This housing keeps four fin drives dry under 3 MPa of seawater; 100 are needed a year. Measured aft from the shell's seating face, it meets the shell (101 mm bore 11 mm deep ahead, 117 mm rebate behind, four M3 on radius 54 at 22.5°, to be pushed off in service), four 8 mm heat posts at -10 (M3, radius 45.3, at 62, 118, 242 and 298°), an 83 mm servo frame at 6.5 (four M3 at 16° and a 3 mm dowel at -16°, radius 36.3) with gears reaching 29.4 mm sideways (and there up to 25.3 mm off centre) to 67, and a motor at 75 (54 mm pilot, four M3 on radius 36 at 20°). Four 27 mm fin cartridges seat at 54, radius 39, each with M2.5 on radius 17 at 0 (aft), 140 and 220°; a 16 mm anode (M2.5) seats at 25, radius 39, 180°, and a cone takes four M3 on radius 55.5 at 67.5°, from 6.

Round joints at both ends and a square core between them settle the shape: a turned body with a milled pocket. I choose 6061-T6, which machines fast and takes hard anodising against seawater.

The pocket is 61 mm square, and its sides stand 1.1 mm clear of the gears, its rounded corners only 0.4 mm. Its 8.5 mm corner radii leave 3.4 mm of wall under the 86 mm outside; these corners are the thinnest wall away from the screw threads and must be proved by pressure test. Flats at radius 39 give the cartridges and the anode plane seats, with 8.5 mm of metal behind them. The hard coat insulates, so the anode's seat is masked and left bare, as are the threads and the flange round the shell's screws, where serrated washers bond the shell to the anode.

The front spigot carries two O-rings in grooves 1.39 mm deep, whose floors lie 1.45 mm below the shell's bore and squeeze a 1.8 mm cord by just under a fifth. The 6 mm flange has clearance holes for the shell's screws and threads for the cone. Two more M3 threads, opposite each other at 45°, let the same screws jack the shell off its greased rings.

CAD program (build123d, mm):

```python
"""Steering housing."""

import collections
import math
from build123d import *

Bow = collections.namedtuple("Bow", "d z radius")
SLIP = 0.06
ANODISE = 0.03  # hard anodising takes this from a bore and adds it to a spigot; the sizes are those before the coat
COATED_SLIP = SLIP + 2 * ANODISE
EDGE, LEAD_IN = 0.3, 0.5
PITCH = {2.5: 0.45, 3: 0.5, 6: 1}
CLEAR = {2.5: 2.9, 3: 3.4}
SEAL_WIDE = 2.5
SEAL_DEEP = 1.45
SPIGOT_L = 19.5
COLLAR_L = 5
SHELL_AT = SPIGOT_L + COLLAR_L
SHELL_L = 133.5
LEDGE_D = 101
REBATE_D = 117
REBATE_L = 10
HOUSING_AT = SHELL_AT + SHELL_L - REBATE_L
HOUSING_L, HOUSING_D, HOUSING_FLANGE_T, HOUSING_NOSE_D, HOUSING_NOSE_L = 75, 86, 6, 92, 12
HOUSING_SPIGOT_L, HOUSING_GROOVES, HOUSING_BORE, HOUSING_BORE_L, HOUSING_MOUTH = 10, (-8.5, -4.7), 83, 6.5, 54
POCKET_W, POCKET_CORNER, POCKET_FLOOR = 61, 8.5, 71
PAD_R, PAD_FROM = 39, 16.5
HOUSING_SCREW_R, HOUSING_SCREW_CLOCK, JACK_CLOCK = 54, 22.5, 45
ANODE_AT = 173
ANODE_CLOCK = 180
FINS, FIN_AT = 4, 202
FRAME_SCREW_R = 36.3
FRAME_SCREW_CLOCK = 16
DOWEL_D = 3
DOWEL_DEEP = 4.5
CARTRIDGE_D = 27
CARTRIDGE_IN = 8.5
CARTRIDGE_SCREW_R = 17
CARTRIDGE_CLOCKS = (0, 140, 220)
MOTOR_SCREW_R = 36
MOTOR_SCREW_CLOCK = 20
CONE_SCREW_R = 55.5
CONE_SCREW_CLOCK = 67.5
POST_R = 45.3
POST_CLOCKS = (62, 118, 242, 298)


def broken(points):
    """A turned outline with its chamfers drawn."""
    out = []
    for k, (d, z, *size) in enumerate(points):
        if not size or isinstance(points[k], Bow):
            out.append(points[k])
            continue
        for other in (points[k - 1], points[(k + 1) % len(points)]):
            share = size[0] / math.hypot((other[0] - d) / 2, other[1] - z)
            out.append((d + (other[0] - d) * share, z + (other[1] - z) * share))
    return out


def section(points):
    """The half section of a turned piece."""
    corners, edges = broken(points), []
    for last, end in zip(corners, corners[1:] + corners[:1]):
        a, b = (Vector(d / 2, 0, z) for d, z, *_ in (last, end))
        if isinstance(end, Bow):
            rise = end.radius - math.sqrt(end.radius**2 - (b - a).length**2 / 4)
            edges.append(Edge.make_three_point_arc(a, (a + b) / 2 + Vector(0, 1, 0).cross(b - a).normalized() * rise, b))
        else:
            edges.append(Edge.make_line(a, b))
    return Face(Wire(edges))


def band(inner, outer, z, length):
    """The half section of a groove or a sleeve."""
    return section([(inner, z), (outer, z), (outer, z + length), (inner, z + length)])


def around(count, r, z=0, clock=0, facing=1):
    """Places on a bolt circle; each has its z out of the metal: aft if facing is 1, ahead if -1."""
    return [Rot(0, 0, clock + k * 360 / count) * Pos(r, 0, z) * Rot(0 if facing > 0 else 180, 0, 0) for k in range(count)]


def clocked(clocks, r, z=0, facing=1):
    """Like around, at uneven angles."""
    return [around(1, r, z, clock, facing)[0] for clock in clocks]


def radial(count, r, z, clock=0):
    """Places round the axis; each has its z outward and its x aft."""
    return [Rot(0, 0, clock + k * 360 / count) * Location(Plane((r, 0, z), x_dir=(0, 0, 1), z_dir=(1, 0, 0))) for k in range(count)]


def core_depth(d, depth):
    """How deep the tap drill goes for a blind thread."""
    return depth + 2 * PITCH[d]


def drilled(d, depth):
    """A hole that ends in the drill's point."""
    return Solid.revolve(section([(0, 0.5), (d, 0.5), (d, -depth), (0, -depth - 0.3 * d)]), 360, Axis.Z)


def tapped(d, depth, point=0.3):
    """A blind thread, with its tap drill below it."""
    core, floor = d - PITCH[d], -core_depth(d, depth)
    return Solid.revolve(section([(0, 0.5), (d, 0.5), (d, -depth), (core, -depth), (core, floor), (0, floor - point * core)]), 360, Axis.Z)


def through(d, depth):
    return Solid.make_cylinder(d / 2, depth + 1, Plane.XY.offset(-depth - 0.5))


def cut(tool, places):
    """Takes a hole out of the piece in hand, at each place."""
    add([place * tool for place in places], mode=Mode.SUBTRACT)


def sealed_bore(d, depth):
    """A hole with a lead-in of 30 degrees for an O-ring."""
    return [(d + 2 * LEAD_IN, 0), (d, -LEAD_IN / math.tan(math.radians(30))), (d, -depth), (0, -depth)]


HOUSING_OUT = [(LEDGE_D - COATED_SLIP, -HOUSING_SPIGOT_L, 0.6), (LEDGE_D - COATED_SLIP, 0), (REBATE_D - 0.3, 0, EDGE), (REBATE_D - 0.3, HOUSING_FLANGE_T, EDGE), (HOUSING_NOSE_D, HOUSING_FLANGE_T),
               (HOUSING_NOSE_D, HOUSING_NOSE_L), (HOUSING_D, HOUSING_NOSE_L + 3), (HOUSING_D, HOUSING_L, LEAD_IN)]
HOUSING_IN = [(HOUSING_MOUTH, HOUSING_L, LEAD_IN), (HOUSING_MOUTH, POCKET_FLOOR), (POCKET_W - 1, POCKET_FLOOR), (POCKET_W - 1, HOUSING_BORE_L),
              (HOUSING_BORE, HOUSING_BORE_L), (HOUSING_BORE, -HOUSING_SPIGOT_L, LEAD_IN)]
HOUSING_PADS, ANODE_SEAT = radial(FINS, PAD_R, FIN_AT - HOUSING_AT), radial(1, PAD_R, ANODE_AT - HOUSING_AT, ANODE_CLOCK)[0]
PAD_THREADS = [[pad * hole for hole in clocked(CARTRIDGE_CLOCKS, CARTRIDGE_SCREW_R)] for pad in HOUSING_PADS]
FLANGE_HOLES = around(4, HOUSING_SCREW_R, 0, HOUSING_SCREW_CLOCK, -1)
FLANGE_THREADS = around(4, CONE_SCREW_R, 0, CONE_SCREW_CLOCK, -1) + around(2, HOUSING_SCREW_R, 0, JACK_CLOCK, -1)  # two housing screws jack the shell off here
POST_THREADS = clocked(POST_CLOCKS, POST_R, -HOUSING_SPIGOT_L, -1)
FRAME_THREADS = around(4, FRAME_SCREW_R, HOUSING_BORE_L, FRAME_SCREW_CLOCK, -1)
DOWEL_SEAT = around(1, FRAME_SCREW_R, HOUSING_BORE_L, -FRAME_SCREW_CLOCK, -1)
MOTOR_THREADS = around(4, MOTOR_SCREW_R, HOUSING_L, MOTOR_SCREW_CLOCK)
PAD_TAP, HOUSING_TAP, POST_TAP = 5.2, 7, 7

with BuildPart() as housing:
    revolve(section(HOUSING_OUT + HOUSING_IN), Axis.Z)
    for z in HOUSING_GROOVES:
        revolve(band(LEDGE_D - 2 * SEAL_DEEP, LEDGE_D, z, SEAL_WIDE), Axis.Z, mode=Mode.SUBTRACT)
    with BuildSketch(Plane.XY.offset(HOUSING_BORE_L)):
        RectangleRounded(POCKET_W, POCKET_W, POCKET_CORNER)
    extrude(amount=POCKET_FLOOR - HOUSING_BORE_L, mode=Mode.SUBTRACT)
    with Locations(*radial(FINS, PAD_R, PAD_FROM)):
        Box(HOUSING_L, HOUSING_D, HOUSING_D / 2 - PAD_R + 1, align=(Align.MIN, Align.CENTER, Align.MIN), mode=Mode.SUBTRACT)
    cut(Solid.revolve(section([(0, 0), *sealed_bore(CARTRIDGE_D, CARTRIDGE_IN + 1)]), 360, Axis.Z), HOUSING_PADS)
    cut(tapped(2.5, PAD_TAP), sum(PAD_THREADS, [ANODE_SEAT]))
    cut(through(CLEAR[3], HOUSING_FLANGE_T), FLANGE_HOLES)
    cut(through(3, HOUSING_FLANGE_T), FLANGE_THREADS)
    cut(tapped(3, POST_TAP), POST_THREADS)
    cut(tapped(3, HOUSING_TAP), FRAME_THREADS + MOTOR_THREADS)
    cut(drilled(DOWEL_D, DOWEL_DEEP + 1), DOWEL_SEAT)

result = housing.part
```
